Please design the side skin for the lower half of a welded kiosk cabinet, 240 a year. It closes the side and frames two service doors.

Datum: the skin's lower front corner, distances to the rear and up.
- The front skin butts against it at 0, and the rear panel's plane is at 1149.5. The cabinet's upper body starts at 549, with a flat steel ledge, 40 wide and 1.5 thick, that is welded along the skin's top edge.
- Behind it stand a sill strip 3 mm thick, from 5 to 8 up; an upright 6 mm plate centred at 548; a 40 mm tube from 1109.5 to 1149.5; and the edge of the 3 mm floor, from 40 to 43 up, which reaches the skin only from 0 to 8 and from 1088 to the rear. All are steel and must be joined to it.
- Door leaves: 15 to 535 and 561 to 1081 to the rear, both 21.6 to 536.4 up, flush with the skin.
- Each leaf turns on a vertical axis 10 mm in from its end edge (front edge of the front door, rear edge of the rear one) and 10 mm behind its face. It must open beyond 90°.
- A leaf weighs about 4 kg. Its two hinge lugs, steel plates 6 thick and 80 long, are welded behind the skin, at 14 to 20 and 538 to 544 up. The keeper for its lock, also 6 thick, is welded behind the skin beside the upright plate, centred at 279 up.

The skin gets splashed when the floor is mopped.

With two large openings this sheet is mostly a frame of narrow strips, so the steel joined to it gives the stiffness. The skin has to lie flat, weld cleanly and pass the leaves' weight from their lugs to that steel. An open leaf pulls its upper lug outward with 39 N × 250 / 524 = 19 N, which is little for the top strip with the ledge on its edge. 1.5 mm DC01 does that, laser-cut in one piece, 1149.5 × 549 mm, with no folds. Powder coating after welding protects it from the mop. Before welding, every cut edge is brushed to a 0.3 mm break, which the model leaves out: powder pulls thin on a sharp edge, and hands reach through these openings.

The openings are 526 × 520 mm, which leaves 3 mm beside each leaf and 2.6 above and below. The side gap also sets the swing: the leaf's face meets the opening's edge at 2 × atan(13 / 10) = 105°, past the 90 that is asked.

That leaves strips of 12 mm in front, 20 between the doors, 19 below and 10 above. The sill and the upright plate sit behind the lower and middle ones. The rear strip is 65.5 mm wide and covers the tube. The openings' corners have a 1 mm radius, so the gap round a square-cornered leaf looks even.

CAD program (build123d, mm):

```python
"""Lower side. Its lower front corner, the brief's datum, lies at y = 104, z = 103; y runs to the rear and z up."""

import math
from build123d import *

RIGHT = (1, 0, 0)
CUT = Mode.SUBTRACT


def polar(r, angle, u=0, v=0):
    return u + r * math.cos(math.radians(angle)), v + r * math.sin(math.radians(angle))


SKIN = 1.5
REAR = 1253.5
LOW_SEAM = 104
BOTTOM = 103
STEP = 652
LOWER_DOOR_Z = (122, 642)
LOWER_Y = ((116, 642), (662, 1188))


def wrap(*circles):
    """The face inside a band laid anticlockwise round circles (u, v, r); it passes outside of those with a negative r."""
    runs = []
    for (u0, v0, r0), (u1, v1, r1) in zip(circles, circles[1:] + circles[:1]):
        out = math.degrees(math.atan2(v1 - v0, u1 - u0) - math.acos((r0 - r1) / math.hypot(u1 - u0, v1 - v0)))
        runs.append((polar(r0, out, u0, v0), polar(r1, out, u1, v1), out))
    edges = []
    for (u, v, r), before, after in zip(circles, runs[-1:] + runs[:-1], runs):
        turn = (after[2] - before[2]) % 360 - (360 if r < 0 else 0)
        if r:
            edges.append(Edge.make_three_point_arc(before[1], polar(r, before[2] + turn / 2, u, v), after[0]))
        edges.append(Edge.make_line(after[0], after[1]))
    return Face(Wire(edges))


def turning(a, b, c):
    return (math.atan2(c[1] - b[1], c[0] - b[0]) - math.atan2(b[1] - a[1], b[0] - a[0]) + math.pi) % math.tau - math.pi


def outline(corners, inset=0):
    """An anticlockwise polygon whose corners (u, v, r) are rounded, drawn smaller by inset."""
    circles = []
    for a, b, c in zip(corners[-1:] + corners[:-1], corners, corners[1:] + corners[:1]):
        turn = turning(a, b, c)
        r = math.copysign(b[2], turn) if len(b) > 2 else 0
        inward = math.degrees(math.atan2(b[1] - a[1], b[0] - a[0]) + turn / 2) + 90
        circles.append((*polar((r or inset) / math.cos(turn / 2), inward, *b[:2]), r and r - inset))
    return wrap(*circles)


def rect(u0, u1, v0, v1, r=0):
    (u0, u1), (v0, v1) = sorted((u0, u1)), sorted((v0, v1))
    return outline([(u0, v0, r), (u1, v0, r), (u1, v1, r), (u0, v1, r)])


def prism(plane, way, faces, a, b, mode):
    faces = faces if isinstance(faces, list) else [faces]
    extrude([Pos(Vector(way) * min(a, b)) * (plane * face) for face in faces], abs(b - a), dir=way, mode=mode)


def along_x(faces, x0, x1, mode=Mode.ADD):
    """Extrudes sketches drawn in y and z."""
    prism(Plane.YZ, RIGHT, faces, x0, x1, mode)


with BuildPart() as skin:
    along_x(rect(LOW_SEAM, REAR, BOTTOM, STEP), 0, SKIN)
    along_x([rect(*y, *LOWER_DOOR_Z, 1) for y in LOWER_Y], 0, SKIN, CUT)

result = skin.part
```
